A truck bed sits on a 47 mm steel ball by way of a cup. Two equal parts, closed round the ball from the sides, must keep the cup from lifting off. Please design that part. Heights are from the ball's centre, with the cup above.

The cup is 68 mm outside, and nothing may stand out beyond that. Its spherical seat has a radius of 23.6. Its rim ends at 4.5, with a 65 mm recess going up to a flat floor at 6.5. Four M5 threads go up from that floor, evenly spaced on a 57.5 mm circle. The ball stands on a 26 mm neck, blended into it with a 2 mm radius, and the cup must tilt 38 degrees any way before anything touches the neck.

Rough roads pull the cup upward with 3 kN. The joint is greased but sits in mud and salt, and it must come apart for service. We need 3,000 halves a year.

The halves are made as one S355 ring, turned from tube, drilled and sawn in two with 2 mm between them. Their seat continues the cup's 23.6 radius below the ball's centre and ends in a lip of 22.5 radius, 7 down. That reaches 0.96 mm under the ball; a deeper lip would meet the neck before 38 degrees.

Pull tries to spread the halves. A 64.9 mm spigot in the cup's recess stops that, so the screws carry tension only. The shoulder stays 0.2 off the rim, so that the spigot lands on the recess floor.

Each half has two 5.5 mm holes for M5 screws, on a 57.5 mm circle midway between seat and outside. The screws are class 10.9 with button heads, 2.75 mm high; a cap head, 5 mm high, would meet the neck before 38 degrees. The edge distance is still only about one screw diameter. The 3 kN pulls each half down with 1.5 kN, centred 18.1 mm inside the spigot's outer edge. The ball meets the lip only 17 degrees below level, so it also pushes each half outward with 3.1 kN, 12.5 mm below the spigot. Together they tip the half with 66 Nm. Its two screws, 12.1 mm inside that edge, hold this with 2.7 kN each, or about 190 MPa, a fifth of their yield strength.

The part in FreeCAD (millimetres):

```python
"""Retainer half."""

from math import asin, cos, sin, sqrt

import FreeCAD as App
import Part
from FreeCAD import Vector

EDGE = 0.5  # broken edges
FIT = 0.1  # play: across the diameter at the spigot, on the radius at the ball's seat
BALL_D = 47
CUP_D = 68
CUP_Z = 4.5
REGISTER_D, REGISTER_Z, SEAM = 65, 6.5, 0.2  # the cup's rim closes round the retainer halves, so that they can't spread
SOCKET_R = BALL_D / 2 + FIT
RETAINER_Z, SLIT, RETAINER_PCD = -7.5, 2, 57.5  # the screws stand midway between the ball's seat and the outside
LIP_Z = RETAINER_Z + EDGE  # the lip reaches as far under the ball as the tilt allows
M5_CLEAR = 5.5

r, spigot, shoulder = CUP_D / 2, (REGISTER_D - FIT) / 2, CUP_Z - SEAM
lip = sqrt(SOCKET_R**2 - LIP_Z**2)
mid = asin(LIP_Z / SOCKET_R) / 2

seat = Part.Arc(
    Vector(SOCKET_R, 0, 0),
    Vector(SOCKET_R * cos(mid), 0, SOCKET_R * sin(mid)),
    Vector(lip, 0, LIP_Z),
).toShape()
outline = Part.makePolygon([
    Vector(lip, 0, LIP_Z),
    Vector(lip + EDGE, 0, RETAINER_Z),
    Vector(r - 2 * EDGE, 0, RETAINER_Z),
    Vector(r, 0, RETAINER_Z + 2 * EDGE),
    Vector(r, 0, shoulder - EDGE),
    Vector(r - EDGE, 0, shoulder),
    Vector(spigot, 0, shoulder),
    Vector(spigot, 0, REGISTER_Z),
    Vector(SOCKET_R, 0, REGISTER_Z),
    Vector(SOCKET_R, 0, 0),
])
profile = Part.Face(Part.Wire([seat] + outline.Edges))
# start the revolution at -X, so that the seam edges fall in the half that is cut away
profile.rotate(Vector(0, 0, 0), Vector(0, 0, 1), 180)
ring = profile.revolve(Vector(0, 0, 0), Vector(0, 0, 1), 360)

x = y = RETAINER_PCD / 2 * sqrt(0.5)
holes = [
    Part.makeCylinder(M5_CLEAR / 2, CUP_D, Vector(x, side_y, -CUP_D / 2))
    for side_y in (-y, y)
]
side = Part.makeBox(CUP_D, 2 * CUP_D, 2 * CUP_D, Vector(SLIT / 2, -CUP_D, -CUP_D))

result = ring.common(side).cut(holes)
Part.show(result)
```
